- Right outer side of a robot's cabinet, removable for service.
- x from the centre plane, y from the drive axle (front negative), z from the floor.
- Cabinet outline: side at x 194, front face at y −220, rear face at y 225, corner radii 45 front and 75 rear. The panel fills y −184 to 203, z 431 to 929.
- Sill below, top at z 430: upright pegs, 5.1 along x by 2.4 along y and 8.5 high, at x 185, y −85, 35 and 148.
- Metal top deck, upper face z 910: M4 threads at x 177, same y positions.
- Top cap above, lower edge at z 930; it comes off before the sides.
- Two lower decks: edges at x 188, z 451.5 and 680, from y −180 to 150.
- A rubber finger guard is bonded behind the front edge, on an 11 mm strip.
- Hands push with 50 N; room temperature varies.
- 1,500 a year.

A plastic side 387 mm long on a metal frame grows and shrinks more than the frame, so the panel must be held but not pinned. I mould it in ABS, 3 mm thick, drawn sideways.

At the foot, three eyes with 5.5 mm holes drop over the sill's pegs. Round a 5.1 × 2.4 mm peg they leave 0.2 mm each way across the cabinet but about 0.8 mm each way along it. The eyes sit 5 mm down the pegs, so with the top cap and the tabs' screws off, a 7 mm lift frees the panel. At the top, three tabs lie on the deck, also with 5.5 mm holes.

For the hand push, two pads 300 mm long end 0.4 mm from the lower decks' edges, so the wall soon rests on metal. Upright ribs stiffen the spans between. The outside has a shallow sunk field, 0.6 mm deep.

The model, in CadQuery:

```python
"""Right panel."""

import cadquery as cq

SIDES = (-1, 1)  # left, right
WALL, THIN_WALL, RIB = 3, 2.5, 1.6
DRAFT = 1
LOW_DRAFT = 0.6
SEAM = 1
THICK = 3.04
LOOSE_M4 = 5.5  # lets a moulding grow on the metal frame
CAB_W, CAB_FRONT, CAB_REAR, CAB_FRONT_R, CAB_REAR_R = 388, -220, 225, 45, 75
CAB_MID = 680  # the level seam between the doors
PANEL_H, PANEL_FRONT, PANEL_REAR = 498, -184, 203
FIELD, FIELD_Y, FIELD_R, FIELD_DEEP = (280, 430), -5, 45, 0.6  # the sunk field in each side
PANEL_RIB_YS, PANEL_SCREW_X = (-85, 35, 148), 177
PEG_X = 185
PEG_EYE_UP = 3.5
PANEL_PAD_L, PANEL_PAD_Y, PANEL_PAD_H = 300, -22, 2.6
DECK_OFF = 227  # from the middle to the inner face of the outer decks
ROOF_Z = CAB_MID + DECK_OFF
ROOF_FACE = ROOF_Z + THICK


def inward(x, y=0):
    """The upright plane at x: (z, y), facing left, into the cabinet."""
    return cq.Workplane("ZY", origin=(x, y, 0))


def cabinet_form(inset):
    """The cabinet's upright wall. Origin at CAB_MID."""
    return (
        cq.Workplane("XY", origin=(0, (CAB_FRONT + CAB_REAR) / 2, 0))
        .rect(CAB_W - 2 * inset, CAB_REAR - CAB_FRONT - 2 * inset)
        .extrude(PANEL_H, both=True)
        .edges("|Z and <Y")
        .fillet(CAB_FRONT_R - inset)
        .edges("|Z and >Y")
        .fillet(CAB_REAR_R - inset)
    )


def make_right_panel():
    inner, eye_z, tab_z = CAB_W / 2 - WALL, PEG_EYE_UP - PANEL_H / 2, ROOF_FACE - CAB_MID

    outline = (
        cq.Workplane("YZ", origin=(CAB_W / 2 - 29, (PANEL_FRONT + PANEL_REAR) / 2, 0))
        .rect(PANEL_REAR - PANEL_FRONT, PANEL_H + SEAM / 2)
        .extrude(30, taper=LOW_DRAFT)
    )
    field = (
        inward(CAB_W / 2 + FIELD_DEEP, FIELD_Y)
        .placeSketch(cq.Sketch().rect(FIELD[1], FIELD[0]).vertices().fillet(FIELD_R))
        .extrude(2 * FIELD_DEEP, taper=70)
    )
    panel = cabinet_form(0).cut(cabinet_form(WALL)).intersect(outline).cut(field)

    # pads against the decks' edges
    decks = [(k * (DECK_OFF + THICK / 2), PANEL_PAD_Y) for k in (-1, 0)]
    panel = panel.union(
        inward(inner + 1)
        .pushPoints(decks)
        .rect(RIB + 0.2, PANEL_PAD_L)
        .extrude(PANEL_PAD_H + 1, taper=DRAFT)
    )

    # ribs, eyes for the sill's pegs and tabs for the top deck
    ribs = (
        inward(inner + 1)
        .pushPoints([(s * DECK_OFF / 2, y) for y in PANEL_RIB_YS for s in SIDES])
        .rect(DECK_OFF - 30, RIB + 0.2)
        .extrude(7, taper=DRAFT)
    )
    eyes = (
        inward(inner + 1)
        .pushPoints([(eye_z, y) for y in PANEL_RIB_YS])
        .rect(THIN_WALL, 16)
        .extrude(inner + 8 - PEG_X, taper=LOW_DRAFT)
    )
    tabs = (
        inward(inner + 1)
        .pushPoints([(tab_z + WALL / 2 + 0.06, y) for y in PANEL_RIB_YS])
        .rect(WALL + 0.2, 20)
        .extrude(inner + 6 - PANEL_SCREW_X, taper=LOW_DRAFT)
    )
    panel = panel.union(ribs).union(eyes).union(tabs)

    for x, z in ((PANEL_SCREW_X, tab_z + WALL / 2), (PEG_X, eye_z)):
        panel = panel.cut(
            cq.Workplane("XY", origin=(0, 0, z))
            .pushPoints([(x, y) for y in PANEL_RIB_YS])
            .circle(LOOSE_M4 / 2)
            .extrude(WALL, both=True)
        )
    return panel


result = make_right_panel()
```
